A robot's head turns 45° each way on this upright shaft, 1,000 a year, while four leads of 2.5 to 4 mm pass up through its middle. Measured down from the seat on which the head's drive pulley hangs, the pulley fills the first 19 mm, and two bearings of 25 mm bore and 7 mm width follow at 19 to 26 and 49 to 56 mm, below which the shaft must be held against lifting out. On top a 2 mm steel yoke with a 22.3 mm centre hole is fixed by four M3 screws on a 35 x 24 mm pattern that go on into the pulley, and someone may push the head sideways with 50 N, 224 mm above the seat.

The leads decide the bore: 18 mm passes all four with room to twist, and leaves a 3.5 mm wall under the 25 mm bearing seats. The push gives 50 N x 0.247 m = 12.3 N m at the upper bearing. On a 25/18 mm tube that is 11 MPa, so 6061 aluminium is ample.

I turn journal, flange and groove in one chucking, so they run true to each other. The flange is 50 mm across and 8 mm thick. It carries the yoke on top and the pulley below, and its four 3.4 mm holes let the same screws clamp all three. A 22 mm pilot, as high as the yoke is thick, centres the yoke.

A circlip groove of 23.9 mm diameter starts 56 mm down, right under the lower bearing. The shaft ends at 60 mm. The bore's ends are chamfered 0.8 mm to spare the leads.

The part in FreeCAD (millimetres):

```python
"""Pan shaft. Hollow for the head's leads; the origin lies under the flange."""

import FreeCAD as App
import Part
from FreeCAD import Vector

SIDES = (1, -1)  # left, right
CLEAR = {2.5: 2.9, 3: 3.4, 4: 4.5, 5: 5.5, 6: 6.6}  # clearance holes by thread


def four(x, y):
    """The corners of a rectangle about the origin."""
    return [(sx * x, sy * y) for sx in SIDES for sy in SIDES]


SHAFT_D, SHAFT_BORE, SHAFT_FLANGE_D, SHAFT_FLANGE_T, SHAFT_PILOT_D, SHAFT_L = 25, 18, 50, 8, 22, 60
BEARING_W = 7
BEARING_STEP = 30
CIRCLIP_GROOVE_D = 23.9
CIRCLIP_GROOVE_W = 1.3
PULLEY_HUB_H = 8
PULLEY_W = 11
YOKE_HOLES = four(17.5, 12)
YOKE_T = 2


def drill(shape, points, d, depth):
    """Plain holes from the XY plane along its normal."""
    return shape.cut([Part.makeCylinder(d / 2, depth, Vector(x, y, 0)) for x, y in points])


CIRCLIP_DOWN = PULLEY_W + PULLEY_HUB_H + BEARING_STEP + BEARING_W

r, bore, groove, top = SHAFT_D / 2, SHAFT_BORE / 2, CIRCLIP_GROOVE_D / 2, SHAFT_FLANGE_T + YOKE_T
profile = [(bore, top - 0.8), (bore + 0.8, top), (SHAFT_PILOT_D / 2 - 0.5, top), (SHAFT_PILOT_D / 2, top - 0.5), (SHAFT_PILOT_D / 2, SHAFT_FLANGE_T),
           (SHAFT_FLANGE_D / 2, SHAFT_FLANGE_T), (SHAFT_FLANGE_D / 2, 0), (r, 0), (r, -CIRCLIP_DOWN), (groove, -CIRCLIP_DOWN),
           (groove, -CIRCLIP_DOWN - CIRCLIP_GROOVE_W), (r, -CIRCLIP_DOWN - CIRCLIP_GROOVE_W), (r, 0.8 - SHAFT_L), (r - 0.8, -SHAFT_L),
           (bore + 0.8, -SHAFT_L), (bore, 0.8 - SHAFT_L)]
wire = Part.makePolygon([Vector(x, 0, z) for x, z in profile + profile[:1]])
shaft = Part.Face(wire).revolve(Vector(0, 0, 0), Vector(0, 0, 1), 360)
shaft = drill(shaft, YOKE_HOLES, CLEAR[3], SHAFT_FLANGE_T)

result = shaft
Part.show(result)
```
